- What it does: closes the top of a small caged quadcopter and keeps hands off its four rotors.
- Datum: aircraft centre, heights from the floor, nose to +y. Everything below meets it at 30.3.
- Rotors: at (±33.25, ±33.25), 27 mm radius, blades up to about 33.6; air must pass.
- Lower guards: under each rotor, 30.4 inside and 32.6 outside radius. Screws (1.2 x 4, heads at 29.4) come up at 30.55 radius, ±37.5° from the outward diagonal; 1.1 mm pins, 2.2 high, at ±105°.
- Lower frame: 1.4 x 5 screws, heads at 29.0, 25.5 out on x and y, in 3.2 mm sockets 0.5 deep. At each arm's end it rises past the joint to 32.7, as the lower half of the emitter's barrel: 4.6 wide there, from 41.35 to 45.7 out.
- Infrared emitters: 3 mm, along x and y at 32.7, lens ends 45.4 out. Receivers near the centre look out level at 38.0.
- Flight board: top at 29.1, to be backed at (−1.3, 16.3) against a plug's push.
- Power switch: top at 30.7, at (0, −12.5), 0.15 travel.
- Status lights shine out toward each rotor at the joint.
- Falls of 0.5 m; 200,000 a year.

Deck, rings and grilles are one PA6 moulding, because separate grilles would add joints where the cage takes its knocks. PA6 flows well enough to fill the thin rods.

Each grille has twelve arched spokes of 0.8 mm and two hoops of 0.9 mm. That stops a flat hand and leaves most of the passage open. A fingertip still gets through.

The deck is a 0.9 mm shell with a dome for the receivers. Four scoops, with floors at 37.4 mm or lower, let them see out along the arms. The windows and vents close on leaning mould faces, so no slides are needed.

The power button is a tongue cut from the rear scoop. It is 0.66 mm thick where it bends and hinges 6.1 mm behind its plunger, which stops 0.25 mm above the switch so that tolerances cannot hold it pressed.

Pegs inside each ring take the guards' screws and pins. Four long bosses take the arm screws with 4.2 mm of grip.

CAD program (FreeCAD, mm):

```python
"""Upper frame."""

import math
import FreeCAD as App
import Part
from FreeCAD import Vector

PITCH = 66.5                      # between neighbouring rotors
DIAGONAL = PITCH / math.sqrt(2)   # from the centre to a rotor
CORNERS = {"front right": 45, "front left": 135, "rear left": 225, "rear right": 315}
SPLIT = 30.3                      # joint between the upper frame and all that lies below it
WALL = 0.9
DRAFT, SLIGHT_DRAFT = 1.0, 0.55   # degrees
SHUT_OFF = 4                      # degrees, where the halves of a mould shut on each other
LEAD_IN = 0.3
ARM_END = 44.5
ARM_SCREW_AT = 25.5
BAY_TURN = 45                     # the battery lies along a diagonal
SCREW_L = 5
PILOT_D = 1.1
BOSS_D = 3.0
PILOT_OVER = 0.7                  # a pilot hole runs on past the screw's tip
SPIGOT_H = 0.5
RING_SCREW_L = 4
RING_PILOT_D = 0.95
RING_IN, RING_OUT, RING_TOP, RING_LIP = 30.4, 32.6, 35.8, 35.2
SPOKES, SPOKE_D, HOOP_D = 12, 0.8, 0.9
SPOKE_ARC = [(7.3, 39.3), (20.25, 38.3), (30.8, 34.95)]   # radius and height: inner hoop, middle hoop, ring
PEG_AT, PEG_D, PEG_SHOULDER, PEG_TOP = 30.55, 2.5, 34.4, 35.0
SCREW_PEGS, PIN_PEGS = (-37.5, 37.5), (-105, 105)         # from the outward diagonal
PEG_ANGLES = SCREW_PEGS + PIN_PEGS
PIN_D, PIN_H, PIN_PLAY = 1.1, 2.2, 0.15                   # the pins only locate, and slip out
DECK_EDGE, ARM_CROWN, DOME_RISE, DOME_SPREAD, STAR_SPREAD = 35.9, 0.5, 5.1, 17, 100
DECK_STATIONS = (0, 1.5, 3, 5, 7.5, 10, 13, 17, 22, 28, 36, 46)
NOSE_R = 3.0
WINDOW_AT, WINDOW_LEAN, SCOOP_W, SCOOP_END, SCOOP_FLOOR, BUTTON_FLOOR = 7.6, 3, 6.1, 23, 37.4, 37.1
TONGUE_W, TONGUE_FROM, TONGUE_TO, TONGUE_H = 3.8, 12.1, 18.5, 0.7   # its top lies no higher than the side scoops' floors
BUTTON_AT, BUTTON_ROOT, BUTTON_W = 12.5, 18.6, 4.2
BUTTON_SLIT = 0.5
PLUNGER_D, PLUNGER_GAP, BUTTON_T = 1.6, 0.25, 0.66   # the gap outlasts the tolerances down to the switch
RECESS_R, RECESS_SIDE, RECESS_END, RECESS_EDGE, RECESS_SLOPE, RECESS_CORNER = 11.2, 4.3, 24, 35.85, 8, 1.5
VENT_W, VENT_ANGLES = 1.1, (-17, -6, 6, 17)
SLIT_W, SLIT_H = 14.6, 1.4
EMITTER_Z = 32.7
EMITTER_D = 3.0
BARREL_D, BARREL_END, BARREL_EDGE, SADDLE_FROM, EMITTER_PLAY = 4.6, 45.7, 0.4, 41.35, 0.15
ARM_SEAT = 29.0
STAY_D = 1.6
STAY_OVER = (10.6, 12.4)
STAY_PLAY = 0.1
RING_SEAT = 29.4
BOARD_Z = 28.3
BOARD_T = 0.8
BOARD_TOP = BOARD_Z + BOARD_T
SWITCH_H = 1.2
STEM_H = 0.4

ORIGIN = Vector(0, 0, 0)
Y_AXIS = Vector(0, 1, 0)
Z_AXIS = Vector(0, 0, 1)


def lean(height, angle=DRAFT):
    """How far a drafted wall moves over that height."""
    return height * math.tan(math.radians(angle))


def revolved(edges):
    """A solid of revolution about z, from a closed outline in the xz plane."""
    return Part.Face(Part.Wire(edges)).revolve(ORIGIN, Z_AXIS, 360)


def turned(*outline):
    """A solid of revolution about z, through corners (radius, height)."""
    points = [Vector(r, 0, z) for r, z in outline]
    return revolved(Part.makePolygon(points + points[:1]).Edges)


def tangent_arc(start, end, tangent):
    """An arc that leaves its start along the tangent."""
    chord = end - start
    along = Vector(chord).normalize()
    leaving = Vector(tangent).normalize()
    middle = start + (leaving + along) * (chord.Length / (2 * (1 + leaving.dot(along))))
    return Part.Arc(start, middle, end).toShape()


def post(d, root, tip, draft=DRAFT):
    """A round boss or core pin, d across at the height root, that tapers to the height tip."""
    return turned((0, root), (d / 2, root), (d / 2 - lean(abs(tip - root), draft), tip), (0, tip))


def bore(d, mouth, floor, lead=LEAD_IN):
    """A straight hole from the height mouth to the height floor, with a lead-in."""
    way = math.copysign(lead, floor - mouth)
    return turned((0, mouth), (d / 2 + lead / 2, mouth), (d / 2, mouth + way), (d / 2, floor), (0, floor))


def around(shape, radius=0, count=4, start=0):
    """Copies of a shape, evenly spread about z, each with its x pointing outward."""
    moved = shape.translated(Vector(radius, 0, 0))
    return [moved.rotated(ORIGIN, Z_AXIS, start + i * 360 / count) for i in range(count)]


def rotors(shape):
    """Copies of a shape on the four rotor axes, each with its x pointing outward."""
    return around(shape, DIAGONAL, 4, CORNERS["front right"])


def deck_height(x, y):
    """A dome that runs out into four crowned arms."""
    ridge = ARM_CROWN + DOME_RISE / (1 + (x * x + y * y) / DOME_SPREAD ** 2) ** 2
    return DECK_EDGE + ridge * math.exp(-(x * y / STAR_SPREAD) ** 2)


def under_deck(depth):
    """All that lies between the joint and the deck's surface, lowered by depth."""
    stations = sorted({side * s for s in DECK_STATIONS for side in (-1, 1)})
    surface = Part.BSplineSurface()
    surface.approximate(
        Points=[[Vector(x, y, deck_height(x, y) - depth) for x in stations] for y in stations],
        DegMin=1, DegMax=3, Continuity=2, Tolerance=1e-2, ParamType="ChordLength")
    solid = surface.toShape().extrude(Vector(0, 0, -15))
    return solid.cut(Part.makeBox(100, 100, 20, Vector(-50, -50, SPLIT - 20)))


def scoop(floor, wall=0.0, slope=0.0):
    """The trough along +x that leads to a window of the dome; with wall, the material round it."""
    width = SCOOP_W + 2 * wall
    trough = Part.makeBox(SCOOP_END + wall, width, 8, Vector(0, -width / 2, 0))
    bottom = [e for e in trough.Edges if e.CenterOfMass.z < 0.01 and abs(e.CenterOfMass.y) > 1]
    trough = trough.makeFillet(0.6 + wall, bottom)
    trough = trough.rotated(ORIGIN, Y_AXIS, -slope).translated(Vector(0, 0, floor - wall - lean(TONGUE_TO, slope)))
    behind = Part.makeBox(30, 30, 60, Vector(-30, -15, -30))
    behind = behind.rotated(ORIGIN, Y_AXIS, -WINDOW_LEAN).translated(Vector(WINDOW_AT, 0, SCOOP_FLOOR))
    return trough.cut(behind)


def scoops(wall=0.0):
    """The front scoop's floor falls toward its window, so that the tongue on it stays below the receiver's view."""
    slope = math.degrees(math.atan(TONGUE_H / (TONGUE_TO - TONGUE_FROM)))
    return [scoop(BUTTON_FLOOR if a == 270 else SCOOP_FLOOR, wall, slope if a == 90 else 0).rotated(ORIGIN, Z_AXIS, a)
            for a in range(0, 360, 90)]


def recess(wall=0.0):
    """The sunk panel between the +x and +y arms; with wall, the material round it, slotted for the vents."""
    side, floor = RECESS_SIDE - wall, RECESS_EDGE - wall
    radius = RECESS_R - wall
    panel = Part.makeBox(RECESS_END, RECESS_END, 8, Vector(side, side, floor - 1))
    panel = panel.cut(Part.makeCylinder(radius, 10, Vector(0, 0, floor - 2)))
    corners = [e for e in panel.Edges
               if e.BoundBox.ZLength > 1 and math.hypot(e.CenterOfMass.x, e.CenterOfMass.y) < radius + 0.1]
    panel = panel.makeFillet(RECESS_CORNER + wall, corners)
    if wall:
        vent = Part.makeBox(RECESS_R + 0.3, VENT_W, 10, Vector(0, -VENT_W / 2, floor - 2))
        panel = panel.cut([vent.rotated(ORIGIN, Z_AXIS, 45 + angle) for angle in VENT_ANGLES])
    below = turned((0, SPLIT), (RING_IN + 15, SPLIT), (RING_IN + 15, floor + lean(15, RECESS_SLOPE)),
                   (RING_IN - 2, floor - lean(2, RECESS_SLOPE)), (RING_IN - 2, 50), (0, 50))
    return panel.cut(below.translated(Vector(PITCH / 2, PITCH / 2, 0)))


def recesses(wall=0.0):
    return [recess(wall).rotated(ORIGIN, Z_AXIS, a) for a in (180, 270)]


def deck_room(wall):
    """The hollow under the deck."""
    room = under_deck(wall)
    room = room.common(Part.makeBox(2 * SADDLE_FROM, 2 * SADDLE_FROM, 100, Vector(-SADDLE_FROM, -SADDLE_FROM, -50)))
    room = room.cut(rotors(post(2 * (RING_IN + wall + lean(15)), SPLIT + 14, SPLIT - 1)))
    for material in scoops(wall * 0.9) + recesses(wall * 0.95):
        room = room.cut(material)
    return room.removeSplitter()


def ring():
    """A guard ring, with stock on its inside."""
    top = Vector(RING_IN + 0.5, 0, RING_TOP)
    foot = Vector(RING_OUT, 0, SPLIT)
    inside = Part.makePolygon([top, Vector(RING_IN - 1, 0, RING_TOP), Vector(RING_IN - 1, 0, SPLIT), foot])
    shoulder = Vector(RING_IN + 1.25, 0, RING_TOP - 0.6)
    flank = tangent_arc(foot, shoulder, Vector(-lean(1), 0, 1))
    crest = tangent_arc(shoulder, top, flank.tangentAt(flank.LastParameter))
    return revolved(inside.Edges + [flank, crest])


def throat():
    """The air passage through a ring, with its rounded lip."""
    start = Vector(RING_IN, 0, RING_LIP)
    end = Vector(RING_IN + 0.2, 0, RING_LIP + 0.5)
    lip = tangent_arc(start, end, Z_AXIS)
    rest = Part.makePolygon([end, Vector(RING_IN + 2, 0, RING_LIP + 2.2), Vector(0, 0, RING_LIP + 2.2),
                             Vector(0, 0, SPLIT - 1), Vector(RING_IN + lean(6), 0, SPLIT - 1), start])
    return revolved([lip] + rest.Edges)


def grille():
    """Twelve arched spokes and two hoops."""
    points = [Vector(r, 0, z) for r, z in SPOKE_ARC]
    arc = Part.Arc(*points).toShape()
    section = Part.makeCircle(SPOKE_D / 2, points[0], arc.tangentAt(arc.FirstParameter) * -1)
    sweep = math.degrees(arc.LastParameter - arc.FirstParameter)
    spoke = Part.Face(Part.Wire([section])).revolve(arc.Curve.Center, arc.Curve.Axis, sweep)
    hoops = [revolved([Part.makeCircle(HOOP_D / 2, point, Y_AXIS)]).rotated(ORIGIN, Z_AXIS, 180 / SPOKES)
             for point in points[:2]]
    return hoops[0].fuse(hoops[1:] + around(spoke, 0, SPOKES)).removeSplitter()


def arm_noses():
    """The deck's square plan, rounded over at each arm's end."""
    start = Vector(ARM_END - lean(2), 0, SPLIT + 2)
    end = Vector(ARM_END - NOSE_R, 0, DECK_EDGE + 0.5)
    nose = tangent_arc(start, end, Vector(-lean(1), 0, 1))
    rest = Part.makePolygon([end, Vector(ARM_END - NOSE_R - 10, 0, DECK_EDGE + 7), Vector(0, 0, DECK_EDGE + 7),
                             Vector(0, 0, SPLIT), Vector(ARM_END, 0, SPLIT), start])
    section = Part.Face(Part.Wire([nose] + rest.Edges))
    half = section.translated(Vector(0, -PITCH, 0)).extrude(Vector(0, 2 * PITCH, 0))
    bar = half.fuse(half.mirror(ORIGIN, Vector(1, 0, 0))).removeSplitter()
    return bar.common(bar.rotated(ORIGIN, Z_AXIS, 90))


def along_arm(d, start, end):
    """A cylinder on the axis of the +x emitter."""
    return Part.makeCylinder(d / 2, end - start).rotated(ORIGIN, Y_AXIS, 90).translated(Vector(start, 0, EMITTER_Z))


def barrel(d, start):
    """The +x emitter's barrel, with a rounded mouth."""
    body = along_arm(d, start, BARREL_END)
    return body.makeFillet(BARREL_EDGE, [e for e in body.Edges if e.CenterOfMass.x > BARREL_END - 0.01])


def under_barrel(width, start, end):
    """A block from the +x emitter's axis, where it is that wide, down into the joint face."""
    # Its sides lean with the step in the moulds' parting
    bottom = SPLIT - 0.5
    foot = width / 2 + lean(EMITTER_Z - bottom, SHUT_OFF)
    section = Part.makePolygon([Vector(start, -foot, bottom), Vector(start, foot, bottom),
                                Vector(start, width / 2, EMITTER_Z), Vector(start, -width / 2, EMITTER_Z),
                                Vector(start, -foot, bottom)])
    return Part.Face(section).extrude(Vector(end - start, 0, 0))


def pegs(shape, angles):
    """Copies of a shape at those angles on every ring."""
    moved = shape.translated(Vector(PEG_AT, 0, 0))
    return [copy for a in angles for copy in rotors(moved.rotated(ORIGIN, Z_AXIS, a))]


def make_upper_frame():
    skin = under_deck(0).common(arm_noses())
    skin = skin.fuse(rotors(ring())).removeSplitter()
    skin = skin.cut(rotors(throat())).removeSplitter()
    skin = skin.cut(scoops() + recesses()).removeSplitter()

    part = skin.cut(deck_room(WALL)).removeSplitter()

    # Raised tongue in the front scoop
    outline = [(TONGUE_FROM, SCOOP_FLOOR - TONGUE_H - 0.3), (TONGUE_TO, SCOOP_FLOOR - 0.3),
               (TONGUE_TO, SCOOP_FLOOR - 0.05), (TONGUE_FROM + 0.2, SCOOP_FLOOR)]
    points = [Vector(-TONGUE_W / 2, y, z) for y, z in outline]
    tongue = Part.Face(Part.makePolygon(points + points[:1])).extrude(Vector(TONGUE_W, 0, 0))
    part = part.fuse(tongue).removeSplitter()

    # Power button: a tongue with a finger dimple, and a plunger that reaches the switch
    slit_w = BUTTON_W + 2 * BUTTON_SLIT
    slit_z = BUTTON_FLOOR + 1 - 2.5
    slit = Part.makeBox(slit_w, BUTTON_ROOT - BUTTON_AT + BUTTON_W / 2 + BUTTON_SLIT, 2.5,
                        Vector(-slit_w / 2, -BUTTON_ROOT, slit_z))
    slit = slit.makeFillet(1.5, [e for e in slit.Edges if e.BoundBox.ZLength > 1 and e.CenterOfMass.y > -BUTTON_AT])
    r = BUTTON_W / 2
    left, right = Vector(-r, -BUTTON_AT, slit_z - 1), Vector(r, -BUTTON_AT, slit_z - 1)
    sides = Part.makePolygon([left, Vector(-r, -BUTTON_ROOT - 1, slit_z - 1), Vector(r, -BUTTON_ROOT - 1, slit_z - 1), right])
    tip = Part.Arc(right, Vector(0, -BUTTON_AT + r, slit_z - 1), left).toShape()
    button = Part.Face(Part.Wire(sides.Edges + [tip])).extrude(Vector(0, 0, 5))
    part = part.cut(slit.cut(button))
    part = part.cut(Part.makeBox(BUTTON_W + BUTTON_SLIT, BUTTON_ROOT - BUTTON_AT - PLUNGER_D, 1,
                                 Vector(-(BUTTON_W + BUTTON_SLIT) / 2, -BUTTON_ROOT, BUTTON_FLOOR - BUTTON_T - 1)))
    at_button = Vector(0, -BUTTON_AT, 0)
    plunger = post(PLUNGER_D + 0.2, BUTTON_FLOOR - 0.4, BOARD_TOP + SWITCH_H + STEM_H + PLUNGER_GAP)
    part = part.fuse(plunger.translated(at_button)).removeSplitter()
    dimple = turned((0, BUTTON_FLOOR - 0.15), (1.1, BUTTON_FLOOR - 0.15), (1.5, BUTTON_FLOOR + 0.05), (0, BUTTON_FLOOR + 0.05))
    part = part.cut(dimple.translated(at_button))

    # Upper halves of the emitter barrels
    part = part.fuse(around(barrel(BARREL_D + 0.3, SADDLE_FROM + 0.5))).removeSplitter()
    part = part.cut(around(under_barrel(BARREL_D + 0.2, SADDLE_FROM - 0.5, BARREL_END + 1))).removeSplitter()
    part = part.cut(around(along_arm(EMITTER_D + EMITTER_PLAY, SADDLE_FROM - 0.5, BARREL_END + 1))).removeSplitter()

    # Screw bosses, whose ends locate in the lower frame
    part = part.fuse(around(post(BOSS_D + 0.2, DECK_EDGE + 0.2, SPLIT - SPIGOT_H), ARM_SCREW_AT)).removeSplitter()
    part = part.cut(around(bore(PILOT_D, SPLIT - SPIGOT_H, ARM_SEAT + SCREW_L + PILOT_OVER), ARM_SCREW_AT))

    # A stay that takes the push of the battery's plug off the flight board
    stay = post(STAY_D, DECK_EDGE + 0.8, BOARD_TOP + STAY_PLAY)
    part = part.fuse(stay.translated(Vector(*STAY_OVER, 0)).rotated(ORIGIN, Z_AXIS, BAY_TURN)).removeSplitter()

    # Slits for the status lights
    part = part.cut(rotors(Part.makeBox(5, SLIT_W, 2 * SLIT_H, Vector(-RING_IN + 0.5 - 2.5, -SLIT_W / 2, SPLIT - SLIT_H))))

    # Pegs that take the lower guards' screws and pins, and the grilles
    peg = turned((0, SPLIT), (PEG_D / 2, SPLIT), (PEG_D / 2 + lean(4, SLIGHT_DRAFT), PEG_SHOULDER),
                 (PEG_D / 2 - 0.6, PEG_TOP), (0, PEG_TOP))
    part = part.fuse(pegs(peg, PEG_ANGLES)).removeSplitter()
    part = part.cut(pegs(bore(RING_PILOT_D, SPLIT, RING_SEAT + RING_SCREW_L + PILOT_OVER), SCREW_PEGS))
    part = part.cut(pegs(bore(PIN_D + PIN_PLAY, SPLIT, SPLIT + PIN_H + 0.4), PIN_PEGS))
    return part.fuse(rotors(grille())).removeSplitter()


result = make_upper_frame()
Part.show(result)
```
